On a knee brace, strap ends are sewn into loops that go round the flat steel arms of the hinges. Each loop is 20 mm wide and has an 8 mm hole on its outer side, over an M5 thread in the arm. Design the piece that goes through that hole and keeps the loop from sliding along the arm toward the joint, where a lock ring moves. It is held by an M5 button screw with a 9.5 mm head, which also holds the brace's aluminium upright, 5 mm thick, in a channel of the arm under the piece. The strap material under it is up to 2.5 mm thick and must not be crushed. The strap pulls with about 200 N, of which roughly 100 N acts along the arm. Sweat gets in. Half of them face the other leg, so the part should stand out little. Eight to a brace, 960 a year.

A flanged sleeve does both jobs. The sleeve is 8 mm across, to fill the hole in the loop, and 2.5 mm long, the thickest strap it meets. The screw therefore clamps metal on metal, collar on upright and upright on arm, and leaves the strap uncrushed.

The 14 mm flange covers the hole's edge by 3 mm all round, so the loop cannot lift off over it. It is 1.5 mm thick, which keeps the whole collar to 4 mm under the screw head. The bore is 5.5 mm, to clear the M5 screw.

The 100 N along the arm is small for a steel sleeve, so strength does not decide the material. Sweat does. Stainless 303 cuts freely, but the sulphur that makes it do so lets salt pit it, most of all under a damp strap. I take stainless 316L, which resists sweat; it cuts more slowly, which matters little for 960 small parts a year. The collar is turned, drilled and parted off in one chucking. Both outer end rims have a 0.3 mm chamfer: one leads the sleeve into the hole, the other takes the sharp edge off the flange.

CAD program (CadQuery, mm):

```python
"""Loop collar."""

import cadquery as cq

M5_CLEAR = 5.5
LEAD_IN = 0.3
COLLAR = (14, 1.5, 8, 2.5, M5_CLEAR)
flange, thick, d, long, bore = COLLAR

sleeve = (
    cq.Workplane("XY")
    .circle(flange / 2)
    .extrude(thick)
    .faces("<Z")
    .workplane()
    .circle(d / 2)
    .extrude(long)
    .faces("<Z or >Z")
    .edges()
    .chamfer(LEAD_IN)
    .faces(">Z")
    .workplane()
    .hole(bore)
)

result = sleeve
```
